A robot's laser scanner looks out through a slot that runs across its front, from about 242 to 286 mm above the floor. Behind the scanner one sees straight into the machine. We need something dark to close that view.

Datum: floor, centre plane, y to the rear. The scanner's rear is at y -228. The front cowl ends at y -212. Its top there is at z 238 or higher out to x ±205, and slopes down to about z 225 at x ±228. A 4 mm shelf overhead has its underside at z 341, with two 4.5 mm holes at x ±112, y -225. M4 screws come down through them.

At y -211 the shells leave a half width of about 239 mm at z 220, 231 mm at z 300 and 224 mm at z 335. Motor cables, a valve lead and a sensor loom drop down behind, between x 50 and 140 on both sides, and must be held there. No other load. Expect splashes. 300 a year.

It has to hide the inside and hold cables, so a flat sheet is enough. I cut it from 2 mm mild steel and powder coat it dark, against splashes and stray reflections.

The sheet stands at y -211, 17 mm behind the scanner and 1 mm behind the cowl's end. Its lower edge lies at z 218, so it laps at least 20 mm below the cowl's top, but only about 7 mm at its ends, where the cowl slopes down. No gap shows between sheet and cowl. It narrows upward with the shells, from 228 to 205 mm half width.

That leaves about 11 mm open beside each end at the slot's height. From straight ahead the shells hide it, but at a slant one still sees into the machine, so the view isn't closed there. The sheet must become wider: 236 mm half width at its foot and 228 mm at z 296, which leaves about 4 mm to the shells. At x ±236 the cowl's top is down at about z 218, so the lower edge must go down to z 208 to lap 10 mm there.

Two tabs, 40 mm wide, rise to the shelf and fold forward under it. Each holds a pressed-in M4 nut at x ±112, y -225, so the screws go in from above and nobody has to reach under the shelf.

Near the foot, at z 229, are four pairs of 4.8 mm holes on each side, 27 mm apart. A cable tie through a pair holds one bundle against the rear face, so no clips are needed.

The part in CadQuery (millimetres):

```python
"""Slot liner."""

import cadquery as cq

SLOT_TOP = 286
COWL_TOP = 238
PLATE = 4
THIN = 2
SHELF_Z = 345
CLINCH = {4: (5.4, 7.9, 2), 5: (6.4, 8.7, 2), 6: (8.7, 11, 4)}  # self-clinching nuts by thread: hole, body, height
LINER_Y = -211


def pair(*points):
    """The points and their mirror images across the robot's middle."""
    return [(side * p[0], *p[1:]) for side in (1, -1) for p in points]


def whole(*points):
    """A symmetric outline from its left half."""
    return [*points, *[(-x, y) for x, y in points[::-1] if x]]


def folded(x, y, z, depth, height, t):
    """The section of a bent sheet from its outside corner at y, z. Inside radii are 1.25 t."""
    bend = 2.25 * t
    return (
        cq.Workplane("YZ", origin=(x, 0, 0))
        .moveTo(y, z - height)
        .lineTo(y, z - bend)
        .tangentArcPoint((y - bend, z), relative=False)
        .lineTo(y - depth, z)
        .lineTo(y - depth, z - t)
        .lineTo(y - bend, z - t)
        .tangentArcPoint((y - t, z - bend), relative=False)
        .lineTo(y - t, z - height)
        .close()
    )


LINER_SCREWS = pair((112, LINER_Y - 14))
LINER_TIE_Z = 229
TIES = pair(*[(54 + 27 * k, LINER_TIE_Z) for k in range(4)])  # bridges for cable ties

top = SHELF_Z - PLATE
liner = (
    cq.Workplane("XZ", origin=(0, LINER_Y, 0))
    .polyline(whole((228, COWL_TOP - 20), (222, SLOT_TOP + 10), (205, top - 7)))
    .close()
    .extrude(-THIN)
    .edges("|Y")
    .fillet(4)
)
tie_holes = (
    cq.Workplane("XZ", origin=(0, LINER_Y, 0))
    .pushPoints([(x + dx, z) for x, z in TIES for dx in (-5, 5)])
    .circle(4.8 / 2)
    .extrude(5, both=True)
)
liner = liner.cut(tie_holes)

for x, y in LINER_SCREWS:
    liner = liner.union(folded(x, LINER_Y + THIN, top, 24, 20, THIN).extrude(20, both=True))

screw_holes = (
    cq.Workplane("XY", origin=(0, 0, top))
    .pushPoints(LINER_SCREWS)
    .circle(CLINCH[4][0] / 2)
    .extrude(5, both=True)
)
result = liner.cut(screw_holes)
```
